A technician pulls this to unlatch a cable plug in a crowded switch panel. It is fixed for good to a steel bridge. Datum: the bridge's front edge, mid-width and mid-thickness; x runs back along the cable, z towards it.

The bridge is 0.46 mm thick. It is full width to x=3.55, and over that length its sides fold up at 0.7 mm inside radius into arms 17.23 mm apart. A 14 mm wide tongue continues to x=8.05. Six 2 mm holes lie at x=1.95 and 5.55, y=0 and ±4.4.

A block on the plug's body comes down to z=−1.13 and ends at x=−0.15, just ahead of the bridge. Behind it the body comes down to z=1.32 as far as x=2.05. Its boot reaches z=1.72 and ends at x=25.55. The 6.2 mm cable runs on at z=6.12. Nothing may go below z=−1.5 or beyond x=67.

Fingers must get hold beyond the boot. Allow for a 90 N tug, 0–70 °C and 200,000 pieces yearly.

I mould it in TPU, a stiff grade of Shore 65 D, straight over the bridge. The plastic runs through the six holes, so the joint doesn't rely on adhesion: 90 N on six keys of 2 x 0.46 mm is 16 MPa in bearing.

An open loop 58 mm long puts the grip about 21 mm past the boot. It is 17.23 mm wide, to fit between the steel arms, and the head fills their folds. Two rails of 2.5 x 2.2 mm, edges rounded 0.5 mm, carry the pull at 90 / 10.6 = 8.5 MPa.

The loop rises 2.3 mm towards the cable before the grip. There a web 1.0 mm thick closes the window, with three ribs for the finger on the face away from the cable. The web passes the straight cable by less than 0.5 mm, so tab and cable must bend aside for a finger. A scoop in the end rim gives the cable more room.

The model, in FreeCAD:

```python
"""Pull tab, from the datum at the bridge's front edge.

The bridge itself is drawn with x from the plug's tip and z from the cable's axis, where the datum lies at TAB_AT.
"""

import FreeCAD as App
import Part
from FreeCAD import Vector

WIDTH, HEIGHT = 18.35, 8.5
SIDE = WIDTH / 2
FIT, PLAY = 0.1, 0.15  # room at what only passes, and round what slides
NOSE_END = 57.3
STRIP, FOLD_R = 0.46, 0.7
ARM_IN = SIDE - FIT - STRIP  # an arm's inner face: with all its play, it stays within the module's width
BRIDGE_X, BRIDGE_END, BRIDGE_Z = NOSE_END + PLAY, 61, -6.35
FOLD_Z = BRIDGE_Z + STRIP + FOLD_R
TONGUE_END, TONGUE_W, KEY_PITCH, KEY_D = 65.5, 14, 4.4, 2
KEYS = [(x, k * KEY_PITCH) for x in (59.4, 63) for k in (-1, 0, 1)]  # the tab keys through these holes in bridge and tongue
TAB_AT = (BRIDGE_X, 0, BRIDGE_Z + STRIP / 2)
TAB_L, TAB_W, TAB_T, TAB_R = 58, 2 * ARM_IN, 2.2, 4.5
RAIL_W, TAB_EDGE_R = 2.5, 0.5
WINDOW_X, WINDOW_END, WINDOW_R = 9.5, 46.5, 1.5
TAB_WAVE, END_SLOPE = [(12, 0), (29, 0.4), (44, 2.3), (TAB_L + 1, 0.2)], -0.25  # x and z of the middle of its thickness
WEB_BELOW, WEB_ABOVE = 0.7, 0.3  # the grip's web, from that middle
GRIP_RIBS, GRIP_PITCH, GRIP_L, GRIP_W = 3, 2.2, 9.5, 0.9
SCOOP_R, SCOOP_DEPTH, DENT = 14, 0.7, 0.7  # the rim gives way to the cable


def fold_block(half_width, z, radius):
    """A block as long as the bridge, from z to the top of the folds, with its long lower edges rounded."""
    length, height = BRIDGE_END - BRIDGE_X, FOLD_Z + PLAY - z
    block = Part.makeBox(length, 2 * half_width, height, Vector(BRIDGE_X, -half_width, z))
    edges = [e for e in block.Edges if e.BoundBox.XLength > length / 2 and e.CenterOfMass.z < z + height / 2]
    return block.makeFillet(radius, edges)


def make_slider_bridge():
    """The end of the latch slider that the pull tab is moulded round."""
    # Bridge, folded up into the arms at both sides
    inside = fold_block(ARM_IN, BRIDGE_Z + STRIP, FOLD_R)
    fold = fold_block(ARM_IN + STRIP, BRIDGE_Z, FOLD_R + STRIP).cut(inside)
    # Tongue
    half = TONGUE_W / 2
    outline = [
        (BRIDGE_X, -half - 0.5), (BRIDGE_END, -half - 0.5), (BRIDGE_END, -half), (TONGUE_END, -half),
        (TONGUE_END, half), (BRIDGE_END, half), (BRIDGE_END, half + 0.5), (BRIDGE_X, half + 0.5),
    ]
    polygon = Part.makePolygon([Vector(x, y, BRIDGE_Z) for x, y in outline + outline[:1]])
    tongue = Part.Face(polygon).extrude(Vector(0, 0, STRIP))
    upright = [e for e in tongue.Edges if e.BoundBox.ZLength > STRIP / 2]
    tongue = tongue.makeFillet(
        0.3, [e for e in upright if e.CenterOfMass.x < BRIDGE_END + 0.1 and abs(e.CenterOfMass.y) < half + 0.1]
    )
    upright = [e for e in tongue.Edges if e.BoundBox.ZLength > STRIP / 2]
    tongue = tongue.makeFillet(1, [e for e in upright if e.CenterOfMass.x > TONGUE_END - 0.1])
    keys = [Part.makeCylinder(KEY_D / 2, STRIP, Vector(x, y, BRIDGE_Z)) for x, y in KEYS]
    return fold.fuse(tongue).removeSplitter().cut(keys)


def wave_edge():
    """The curved middle of the pull tab: a cubic spline through TAB_WAVE, level at its start and at END_SLOPE at its end."""
    p0, p1, p2, p3 = [Vector(x, 0, z) for x, z in TAB_WAVE]
    a, b, c = (p1 - p0).Length, (p2 - p1).Length, (p3 - p2).Length
    total = a + b + c
    # The end tangents set the poles next to the ends
    start = p0 + Vector(1, 0, 0) * (a / 3)
    end = p3 - Vector(1, 0, END_SLOPE) * (c / 3)
    # The two poles between them make the curve pass through p1 and p2
    m11, m12 = a * b / (a + b) + a * (b + c) / total, a * a / total
    m21, m22 = c * c / total, b * c / (b + c) + c * (a + b) / total
    r1 = p1 * (a + b) - start * (b * b / (a + b))
    r2 = p2 * (b + c) - end * (b * b / (b + c))
    det = m11 * m22 - m12 * m21
    q1 = (r1 * m22 - r2 * m12) * (1 / det)
    q2 = (r2 * m11 - r1 * m21) * (1 / det)
    curve = Part.BSplineCurve()
    curve.buildFromPolesMultsKnots([p0, start, q1, q2, end, p3], [4, 1, 1, 4], [0, a, a + b, total], False, 3)
    return curve.toShape()


def tab_layer(below, above, reach=1):
    """A layer that follows the pull tab's wave, between two heights over its middle, and reaches so far past it."""
    start, start_z = TAB_WAVE[0]
    end, end_z = TAB_WAVE[-1]
    y = -TAB_W / 2 - reach
    wave = wave_edge()
    lower = wave.translated(Vector(0, y, below))
    upper = wave.translated(Vector(0, y, above))
    far_end = Part.makePolygon([
        Vector(end, y, end_z + below), Vector(end + reach, y, end_z + below),
        Vector(end + reach, y, end_z + above), Vector(end, y, end_z + above),
    ])
    near_end = Part.makePolygon([
        Vector(start, y, start_z + above), Vector(-reach, y, above),
        Vector(-reach, y, below), Vector(start, y, start_z + below),
    ])
    face = Part.Face(Part.Wire([lower, far_end, upper, near_end]))
    return face.extrude(Vector(0, TAB_W + 2 * reach, 0))


def rounded_block(x0, x1, width, radius):
    """A tall block between two x, with rounded upright edges."""
    block = Part.makeBox(x1 - x0, width, 2 * HEIGHT, Vector(x0, -width / 2, -HEIGHT))
    return block.makeFillet(radius, [e for e in block.Edges if e.CenterOfMass.z ** 2 < 0.01])


def is_upright(face):
    """Whether a face stands upright at its middle."""
    u0, u1, v0, v1 = face.ParameterRange
    return abs(face.normalAt((u0 + u1) / 2, (v0 + v1) / 2).z) < 0.01


def is_level(edge):
    """Whether an edge runs along the tab, rather than through its thickness."""
    return abs(edge.tangentAt((edge.FirstParameter + edge.LastParameter) / 2).z) < 0.5


def make_rib(x):
    """A tall slot-shaped block across the tab."""
    r, y, z = GRIP_W / 2, (GRIP_L - GRIP_W) / 2, -HEIGHT
    wire = Part.Wire([
        Part.LineSegment(Vector(x + r, -y, z), Vector(x + r, y, z)).toShape(),
        Part.Arc(Vector(x + r, y, z), Vector(x, y + r, z), Vector(x - r, y, z)).toShape(),
        Part.LineSegment(Vector(x - r, y, z), Vector(x - r, -y, z)).toShape(),
        Part.Arc(Vector(x - r, -y, z), Vector(x, -y - r, z), Vector(x + r, -y, z)).toShape(),
    ])
    return Part.Face(wire).extrude(Vector(0, 0, 2 * HEIGHT))


def tab_moulding():
    """The pull tab's outer shape, without the room that the slider takes in it."""
    side, window_w, rim_x = TAB_W / 2, TAB_W - 2 * RAIL_W, TAB_L - DENT - RAIL_W
    end, end_z = TAB_WAVE[-1]
    # Head, two rails and the rim of the grip
    corners = [
        Vector(TAB_L + DENT, side, -HEIGHT), Vector(0, side, -HEIGHT),
        Vector(0, -side, -HEIGHT), Vector(TAB_L + DENT, -side, -HEIGHT),
    ]
    dent = Part.Arc(corners[-1], Vector(TAB_L - DENT, 0, -HEIGHT), corners[0]).toShape()
    tab = Part.Face(Part.Wire([Part.makePolygon(corners), dent])).extrude(Vector(0, 0, 2 * HEIGHT))
    tab = tab.makeFillet(
        TAB_R, [e for e in tab.Edges if e.BoundBox.ZLength > HEIGHT and e.CenterOfMass.x > TAB_L]
    )
    tab = tab.cut(rounded_block(WINDOW_X, rim_x, window_w, TAB_R - RAIL_W))
    tab = tab.common(tab_layer(-TAB_T / 2, TAB_T / 2))
    walls = [f for f in tab.Faces if is_upright(f) and f.CenterOfMass.x > 1]
    tab = tab.makeFillet(TAB_EDGE_R, [e for f in walls for e in f.Edges if is_level(e)])
    # The head fills the slider's folds
    head = Part.makeBox(BRIDGE_END - BRIDGE_X, TAB_W, TAB_T / 2, Vector(0, -side, 0))
    # Scoop in the rim
    along = Vector(1, 0, END_SLOPE).normalize()
    up = Vector(-END_SLOPE, 0, 1).normalize()
    scoop_at = Vector(end, 0, end_z + TAB_T / 2 - SCOOP_DEPTH) + up * SCOOP_R
    scoop = Part.makeCylinder(SCOOP_R, 2 * RAIL_W, scoop_at - along * (2 * RAIL_W), along)
    # Web of the grip
    web = (
        rounded_block(WINDOW_END - WINDOW_R, rim_x + WINDOW_R, TAB_W - RAIL_W, WINDOW_R)
        .cut(rounded_block(WINDOW_END - 4 * WINDOW_R, WINDOW_END, window_w + 0.2, WINDOW_R))
        .common(tab_layer(-WEB_BELOW, WEB_ABOVE))
    )
    # Ribs for the finger, on the face away from the cable
    middle = (WINDOW_END + rim_x) / 2
    rib_layer = tab_layer(-TAB_T / 2, 0)
    ribs = [
        make_rib(middle + (i - (GRIP_RIBS - 1) / 2) * GRIP_PITCH).common(rib_layer)
        for i in range(GRIP_RIBS)
    ]
    tab = tab.fuse(head).removeSplitter().cut(scoop).fuse(web)
    for rib in ribs:
        tab = tab.fuse(rib)
    return tab.removeSplitter()


result = tab_moulding().cut(make_slider_bridge().translated(Vector(*TAB_AT) * -1)).removeSplitter()
Part.show(result)
```
